At the foot of a screw-driving head, an arm holds the nozzle exactly in line with the driver's bit. Datum: the bit's axis, at the arm's underside.
- The tool plate's flat front face is 38 mm behind the axis. It reaches 39 mm to the left and 57 mm to the right of the axis, and from 2 mm below the datum upward.
- The nozzle goes in from below. It has an 18 mm shoulder that bears on the underside, a seat of 14.98 mm diameter and 13.5 mm length, and then a 12 mm stem. A cap 16 mm across screws onto the stem 16 mm above the datum and draws it tight.
- The nozzle must not turn, and must return to the same place when the arm is refitted.
- If the nozzle runs onto an obstacle, the vertical axis pushes it up with 420 N plus 50 N of weight.
- 300 a year.

The arm is a T milled from 6061, 16 mm high: a flange 46 mm wide and 8 mm thick on the tool plate, and a 20 mm wide arm reaching forward to the bit.

A 15 mm H7 bore, 14 mm deep from below, centres the nozzle. It is 0.5 mm deeper than the seat is long, so the nozzle's shoulder meets the underside first. A 12.5 mm hole lets the stem through to its cap.

An M4 set screw from the front, 11 mm up, bears on the seat and stops the nozzle turning. The nose reaches 13.5 mm ahead of the axis, which gives that screw 6 mm of thread.

Two M4 screws hold the flange, and two 4 mm dowels bring it back to the same place. In a collision, 470 N at 30 mm bends the arm where it meets the flange: 14,100 N mm over 853 mm³ is 17 MPa.

The model, in FreeCAD:

```python
"""Nozzle arm."""

from math import radians, tan

import FreeCAD as App
import Part
from FreeCAD import Vector

CLEARANCE = {3: 3.4, 4: 4.5, 5: 5.5, 6: 6.6, 8: 9}  # ISO 273, medium
LEAD_IN, PRESS = 0.4, 0.02  # a pressed seat is so much under size, and a dowel's other hole so much over
SMALL_PIN = (4, 12, 4)
BIT_AT = (-9, -38)
ARM_Z, ARM_W, ARM_FLANGE, ARM_SCREW = (252, 268), 20, (46, 8), 17
ARM_DOWEL = 10
STEM = 12


def lowered(points, height):
    return [(x, z - height) for x, z in points]


def on_y(y, points, way=1):
    """Places on a face across y that looks along way, each with the direction into the part."""
    return [(Vector(x, y, z), Vector(0, -way, 0)) for x, z in points]


def span(size, mid=0):
    return mid - size / 2, mid + size / 2


def block(x, y, height):
    """A box between two x and two y."""
    return Part.makeBox(x[1] - x[0], y[1] - y[0], height, Vector(x[0], y[0], 0))


def upright(shape, points, height):
    """The vertical edges at (x, y) points."""
    middles = [Vector(x, y, height / 2) for x, y in points]
    return [e for e in shape.Edges if any(e.CenterOfMass.distanceToPoint(m) < 0.01 for m in middles)]


def hole(shape, frames, *profile):
    """A hole by (diameter, depth) points."""
    for at, way in frames:
        for (d1, top), (d2, bottom) in zip(profile, profile[1:]):
            if top == bottom:
                continue
            start = at + way * top
            if d1 == d2:
                tool = Part.makeCylinder(d1 / 2, bottom - top, start, way)
            else:
                tool = Part.makeCone(d1 / 2, d2 / 2, bottom - top, start, way)
            shape = shape.cut(tool)
    return shape


def drilled(shape, frames, d, depth):
    return hole(shape, frames, (d, 0), (d, depth))


def clear(shape, frames, size, depth):
    return drilled(shape, frames, CLEARANCE[size], depth)


def point(d, depth):
    """The end of a blind hole, as a 118 degree drill leaves it."""
    return (d, depth), (0, depth + d / 2 / tan(radians(59)))


def tapped_through(shape, frames, size, depth):
    return drilled(shape, frames, size, depth)


def fitted(shape, frames, d, depth, blind=False):
    """An H7 bore with its lead-in; a blind one is drilled on past the reamer."""
    pilot = round(d) - 0.2
    end = [(pilot, depth), *point(pilot, depth + 0.5)] if blind else []
    return hole(shape, frames, (d + 2 * LEAD_IN, 0), (d, LEAD_IN), (d, depth), *end)


def dowel_hole(shape, frames, pin):
    """The hole that slides over a dowel."""
    d, _, proud = pin
    return fitted(shape, frames, d + PRESS, proud + 0.5, blind=True)


ARM_SCREWS, ARM_DOWELS = ([(side * x, sum(ARM_Z) / 2) for side in (-1, 1)] for x in (ARM_SCREW, ARM_DOWEL))
ARM_NOSE, LOCK_SCREW_Z = 13.5, 11  # in front of the bit, and above the arm's underside
STEM_SEAT, STEM_ROOM = (15, 13.5), 0.5  # diameter and length of the nozzle's seat, which bears the set screw; room over it and round the stem

height, back = ARM_Z[1] - ARM_Z[0], -BIT_AT[1]
underside = [(Vector(0, 0, 0), Vector(0, 0, 1))]

flange = block(span(ARM_FLANGE[0]), (back - ARM_FLANGE[1], back), height)
arm = block(span(ARM_W), (-ARM_NOSE, back), height)
part = flange.fuse(arm).removeSplitter()
part = part.makeFillet(3.2, upright(part, [(x, back - ARM_FLANGE[1]) for x in span(ARM_W)], height))
part = part.makeFillet(7, upright(part, [(x, -ARM_NOSE) for x in span(ARM_W)], height))

part = fitted(part, underside, STEM_SEAT[0], STEM_SEAT[1] + STEM_ROOM)
part = drilled(part, underside, STEM + STEM_ROOM, height)
part = clear(part, on_y(back - ARM_FLANGE[1], lowered(ARM_SCREWS, ARM_Z[0]), -1), 4, ARM_FLANGE[1])
part = dowel_hole(part, on_y(back, lowered(ARM_DOWELS, ARM_Z[0])), SMALL_PIN)
part = tapped_through(part, on_y(-ARM_NOSE, [(0, LOCK_SCREW_Z)], -1), 4, ARM_W / 2)

result = part
Part.show(result)
```
